Please design the plate that carries three servo motors on the elbow of a handling arm and closes the gear room behind them. Take the joint face to the elbow housing as zero, with x and y from the central gear axis.

The motors sit at (68, −68), (68, 68) and (−68, 68). Each is 130 mm square, with a 110 mm pilot and four M8 screws on 145 mm, and reacts 24 N m. Their pinions mesh with wheels on the central axis, so position counts; pinion lengths will follow your plate. A 35 × 10 mm ball bearing sits on the central axis, 2 to 12 mm behind the joint face.

The housing has five through holes for M10 at (−75, 152), (80, 152), (152, ±70) and (80, −152), two M10 threads at (−95, −40) and (−40, −95), and 8 mm pin holes at (0, 123) and (123, 0). A reducer stands in the corner beyond x + y = −180. Grease must stay in, and weight should stay low.

The plate is 25 mm thick, and two things set that. The motors' M8 threads are 18 mm deep and must end blind, or grease would creep out along them. The bearing seat goes 12.3 mm deep, with a small relief under the inner ring, and still leaves a closed floor of about 11 mm.

I cast it in A356, which is light, and the sand mould gives the outline, the lugs and the three large holes, so little is left to cut. Both faces are then milled, and the pilots are bored to 110.08 mm.

Neighbouring motors are 136 mm apart, which leaves about 6 mm between their 130 mm squares and 26 mm of metal between the pilots. Two reamed 8 mm holes locate the plate, since the housing carries the wheels and the plate carries the pinions. The five lugs are tapped for screws from the housing's side. The other two screws pass through the plate. The corner toward the reducer is cut off.

The model, in build123d:

```python
"""Motor plate.

x and y are the brief's; z runs along the central gear axis toward the housing. The joint face, the brief's zero, lies at z = 140, and the motors' face at z = 115.
"""

import math
from collections import namedtuple
from functools import cache
from build123d import *

ELBOW_OFFSET = 225
X = Vector(1, 0, 0)
Z = Vector(0, 0, 1)
FLIP = Rot(180, 0, 0)
STOCK = 3  # on cast faces that are machined
PITCH = {4: 0.7, 5: 0.8, 6: 1, 8: 1.25, 10: 1.5, 12: 1.75, 16: 2}
CLEARANCE = {4: 4.5, 5: 5.5, 6: 6.6, 8: 9, 10: 11, 12: 13.5, 16: 17.5, 20: 24}
END_PLAY = 0.3  # of a stack that lies between two housings
SUBTRACT = Mode.SUBTRACT


def register(d):
    """The milled seat of a bought unit's spigot; its play grows with the size."""
    return d + round(0.05 + d / 3500, 2)


def at(point, out=Z, along=None):
    """A place on a face: its z points out of the face."""
    return Location(Plane(point, x_dir=along or (X if abs(Vector(out).Z) > 0.99 else Z), z_dir=out))


def polar(r, angle):
    return r * math.cos(math.radians(angle)), r * math.sin(math.radians(angle))


def ring(r, angles, z=0):
    return [Pos(*polar(r, a), z) for a in angles]


def evenly(count, start=0):
    return [start + 360 * k / count for k in range(count)]


def within(frame, places, z=0):
    return [frame * Pos(0, 0, z) * p for p in places]


def outline(points, r=0):
    """A polygon with its corners rounded to r, or to a corner's own third figure."""
    face = Face(Wire.make_polygon([p[:2] for p in points]))
    for p in points:
        if radius := p[2] if len(p) > 2 else r:
            face = face.fillet_2d(radius, [face.vertices().sort_by_distance(p[:2])[0]])
    return face if face.normal_at().Z > 0 else -face


def oblong(x0, x1, y0, y1, r=0):
    return outline([(x0, y0), (x1, y0), (x1, y1), (x0, y1)], r)


def slab(face, z0, z1, places=(Pos(),), edge=0, draft=0, mode=Mode.ADD):
    """Extrudes an outline from z0 to z1 at each place, with its two rims rounded to edge."""
    with BuildPart(mode=Mode.PRIVATE) as piece:
        extrude(Pos(0, 0, z0) * face, z1 - z0, dir=Z, taper=draft)
        if edge:
            ends = piece.faces().filter_by(Plane.XY)
            fillet(ends.edges(), edge)
    add([p * piece.part for p in places], mode=mode)


def rod(d, z0, z1, places=(Pos(),), mode=Mode.ADD):
    add([p * Solid.make_cylinder(d / 2, z1 - z0, Plane.XY.offset(z0)) for p in places], mode=mode)


Flat = namedtuple("Flat", "name place w h high")  # a face milled down to the place
Round = namedtuple("Round", "name place d high")  # a round face milled down to the place
Pocket = namedtuple("Pocket", "name place face high")  # an outline milled down to the place
Bore = namedtuple("Bore", "name places d depth fit", defaults=[False])  # from the place down; a fit has a lead-in
Holes = namedtuple("Holes", "name places d depth kind", defaults=["drill"])  # drill, ream, or tap (depth of full thread)
LEAD_IN = 0.8


def drilled(holes):
    """Drill size and depth of full diameter."""
    if holes.kind == "tap":
        return round((holes.d - PITCH[holes.d]) * 10 + 0.01) / 10, holes.depth + 3 * PITCH[holes.d]
    return (holes.d - 0.3, holes.depth + 2) if holes.kind == "ream" else (holes.d, holes.depth)


def cutters(cut):
    """What a feature takes away, as solids."""
    if isinstance(cut, Flat):
        return [cut.place * Pos(-cut.w / 2, -cut.h / 2) * Solid.make_box(cut.w, cut.h, cut.high)]
    if isinstance(cut, Round):
        return [cut.place * Solid.make_cylinder(cut.d / 2, cut.high)]
    if isinstance(cut, Pocket):
        return [cut.place * Solid.extrude(cut.face, cut.high * Z)]
    r = cut.d / 2
    if isinstance(cut, Bore):
        mouth = [(r, -LEAD_IN), (r + LEAD_IN, 0)] if cut.fit else [(r, 0)]
        profile = [(0, -cut.depth), (r, -cut.depth), *mouth, (0, 0)]
    else:
        d, depth = drilled(cut)
        step = [(d / 2, -cut.depth), (r, -cut.depth)] if d < cut.d else []
        profile = [(0, -depth - d / 2 * math.tan(math.radians(20))), (d / 2, -depth), *step, (r, 1), (0, 1)]
    solid = Solid.revolve(Plane.XZ * outline(profile), 360, Axis.Z)
    return [p * solid for p in cut.places]


def machine(cuts):
    add([solid for cut in cuts for solid in cutters(cut)], mode=SUBTRACT)


Key = namedtuple("Key", "w h length seat")  # DIN 6885 A; seat: its depth in the shaft
BEARINGS = {"6003": (17, 35, 10), "6203": (17, 40, 12), "6806": (30, 42, 7), "6906": (30, 47, 9), "6909": (45, 68, 12), "6010": (50, 80, 16), "6013": (65, 100, 18)}
Motor = namedtuple("Motor", "square length pilot circle screw shaft shaft_length key flange cap socket")
WRIST_MOTOR = Motor(130, 150, 110, 145, 8, 24, 55, Key(8, 7, 36, 4), 14, 84, 30)


def motor_bolts(m):
    return ring(m.circle / 2, evenly(4, 45))


AXIS = at((0, 0, ELBOW_OFFSET), X)
MOTOR_X = 115
CASE_X = 140
WHEEL_TEETH, PINION_TEETH = 68, 28  # module 2
WRIST_CENTRES = WHEEL_TEETH + PINION_TEETH
MOTOR_SPOTS = {"J4": (-45, 180), "J5": (45, 90), "J6": (135, 90)}  # angle round the axis, and of the plugs
WRIST_MOTORS = {j: AXIS * Pos(*polar(WRIST_CENTRES, a), MOTOR_X) * Rot(0, 0, plugs) for j, (a, plugs) in MOTOR_SPOTS.items()}
CASE_OUTLINE = [(-138, 138), (-138, -20), (-20, -138), (138, -138), (138, 138)]
CASE_LUGS = [Pos(*p) for p in ((-75, 152), (80, 152), (152, 70), (152, -70), (80, -152))]
CASE_REAR_SCREWS = [Pos(-95, -40), Pos(-40, -95)]
CASE_DOWELS = [Pos(0, 123), Pos(123, 0)]


def case_outline():
    with BuildSketch() as plan:
        add(outline(CASE_OUTLINE, 28))
        for lug in CASE_LUGS:
            inward = Vector(0, 1) if abs(lug.position.Y) > 150 else Vector(1, 0)
            add(lug * oblong(-15 - 9 * inward.X * (lug.position.X > 0), 15, -15 - 9 * inward.Y * (lug.position.Y > 0), 15 + 9 * inward.Y * (lug.position.Y < 0), 12))
    return plan.face()


PLATE_MOTORS = [AXIS.inverse() * place for place in WRIST_MOTORS.values()]
REAR_BEARING_X = 128
MOTOR_PLATE_CUTS = [
    Bore("motor pilots", [p * FLIP for p in PLATE_MOTORS], register(WRIST_MOTOR.pilot), CASE_X - MOTOR_X + 0.5, True),
    Holes("motor screws", [p * FLIP * b for p in PLATE_MOTORS for b in motor_bolts(WRIST_MOTOR)], 8, 18, "tap"),
    Bore("bearing seat", [Pos(0, 0, CASE_X)], BEARINGS["6003"][1], CASE_X - REAR_BEARING_X + END_PLAY, True),
    Bore("bearing relief", [Pos(0, 0, REAR_BEARING_X - END_PLAY)], 29, 2),
    Holes("lug screws", within(Pos(0, 0, CASE_X), CASE_LUGS), 10, CASE_X - MOTOR_X + 4, "tap"),
    Holes("rear screws", within(Pos(0, 0, CASE_X), CASE_REAR_SCREWS), CLEARANCE[10], CASE_X - MOTOR_X + 1),
    Holes("dowel holes", within(Pos(0, 0, CASE_X), CASE_DOWELS), 8, 13, "ream"),
]


@cache
def motor_plate_casting():
    with BuildPart() as plate:
        slab(case_outline(), MOTOR_X - STOCK, CASE_X + STOCK)
        rod(WRIST_MOTOR.pilot - 2 * STOCK, -10, 40, PLATE_MOTORS, SUBTRACT)
    return plate.part


MOTOR_PLATE_CUTS = [Flat("motor face", Pos(0, 0, MOTOR_X) * FLIP, 350, 350, STOCK + 1), Flat("joint face", Pos(0, 0, CASE_X), 350, 350, STOCK + 1), *MOTOR_PLATE_CUTS]
casting = motor_plate_casting()
cuts = MOTOR_PLATE_CUTS

with BuildPart() as piece:
    add(casting)
    machine(cuts)

result = piece.part
```
